The lid of this gas grill has no back, so a fixed piece must close the rear above the firebox and leave a way out for fumes; 15,000 a year are needed, for outdoor use in hot gas. Taking the firebox's rear top edge as datum, it stands on a rim 12 mm wide, and the lid's hinge axis lies 54 mm forward and 17 mm up, with the lid's rear lip sweeping round it at a radius of 81.6 mm and the lid's end walls 402 mm apart inside. Flanges turned in along the rear edges of these walls are 391 mm apart, and swing past the piece's sides. Two side plates that carry the hinges, with outer faces 386 mm apart, join it and pass on up to 80 N each when the grill is jolted in carrying.

The sweeping lip decides the shape. A vertical wall 89 mm high would have its top corner 90 mm from the hinge axis, and the lip would hit it. So the wall rises only 30 mm, then leans forward at 45 degrees to a height of 89 mm. Its farthest corner, rounded by the bend, is then 72 mm from the axis, about 9 mm inside the sweep.

It is one sheet of 1 mm 304 stainless, blanked in a die and folded on the brake. A 12 mm foot lies on the firebox's rim for welding. A 15 mm lip turned down along the top stiffens the long free edge.

Mitred side flanges, 15 mm wide, lap over the outside of the two side plates and give room for spot welds. Over these flanges it is 388 mm wide, which leaves 7 mm to the lid's wall on each side, but only 1.5 mm to the flange along that wall's rear edge. It clears, with no room to grow wider.

The part in CadQuery (millimetres):

```python
"""Upstand."""

from math import atan2, degrees, radians, tan
import cadquery as cq

T = 1
RELIEF = 0.5  # straight metal that sets a bend free of its neighbours
SETBACK = 2 * T + RELIEF  # from a flange's outer face to the edge of its plate
LAP = 15  # spot-welded flanges
RIM = 12
UPSTAND_X = 194
UPSTAND_D = 62
UPSTAND_KNEE = 30
UPSTAND_H = UPSTAND_KNEE + UPSTAND_D
UPSTAND_PROFILE = [(-RIM, 0), (0, 0), (0, UPSTAND_KNEE), (-UPSTAND_D, UPSTAND_H), (-UPSTAND_D, UPSTAND_H - LAP)]
X = cq.Vector(1, 0, 0)
Z = cq.Vector(0, 0, 1)


def ways(points):
    return [(cq.Vector(*b) - cq.Vector(*a)).normalized() for a, b in zip(points, points[1:])]


def turns(points):
    """The angle, to the left, at each corner of an open line."""
    return [degrees(atan2(a.cross(b).z, a.dot(b))) for a, b in zip(ways(points), ways(points)[1:])]


def inset(points, depth):
    """An open line, moved to its left."""
    left = [Z.cross(way) for way in ways(points)]
    moved = [
        cq.Vector(*p) + (m + n) * (depth / (1 + m.dot(n)))
        for p, m, n in zip(points, left[:1] + left, left + left[-1:])
    ]
    return [(p.x, p.y) for p in moved]


def bent_sheet(points, width):
    """A sheet bent to the left: its outer face runs through the points, and the metal lies to their left."""
    inner = inset(points, T)
    sheet = (
        cq.Workplane("YZ", origin=(-width / 2, 0, 0))
        .polyline(points + inner[::-1])
        .close()
        .extrude(width)
    )
    for a, b in zip(points[1:-1], inner[1:-1]):
        for corner, radius in ((a, 2 * T), (b, T)):
            sheet = sheet.edges(cq.selectors.NearestToPointSelector((0, *corner))).fillet(radius)
    return sheet


def flange(middle, way, up, length, height, mitres):
    """A flange on a plate's edge. middle lies where their outer faces would meet; way runs along the edge."""
    half = length / 2
    bend = bent_sheet([(0, SETBACK), (0, 0), (SETBACK, 0)], length)
    face = (
        cq.Workplane("XZ")
        .polyline([(-half, SETBACK), (half, SETBACK), (half - mitres[1], height), (mitres[0] - half, height)])
        .close()
        .extrude(-T)
    )
    place = cq.Location(cq.Plane(origin=middle, xDir=way, normal=up))
    return cq.Workplane(obj=bend.union(face).val().moved(place))


profile = UPSTAND_PROFILE
half_width = UPSTAND_X

sheet = bent_sheet(profile, 2 * (half_width - SETBACK))
angles = turns(profile)
clear = [2 * T * tan(radians(a / 2)) + RELIEF for a in angles]
mitres = [(LAP - SETBACK) * tan(radians(a / 2 if a < 89 else a - 90)) for a in angles]
for i, (a, b) in enumerate(zip(profile[1:-2], profile[2:-1])):
    a, b = cq.Vector(half_width, *a), cq.Vector(half_width, *b)
    way = (b - a).normalized()
    a, b = a + way * clear[i], b - way * clear[i + 1]
    lap = flange((a + b) * 0.5, way, X.cross(way), (b - a).Length, LAP, mitres[i:i + 2])
    sheet = sheet.union(lap).union(lap.mirror("YZ"))

result = sheet
```
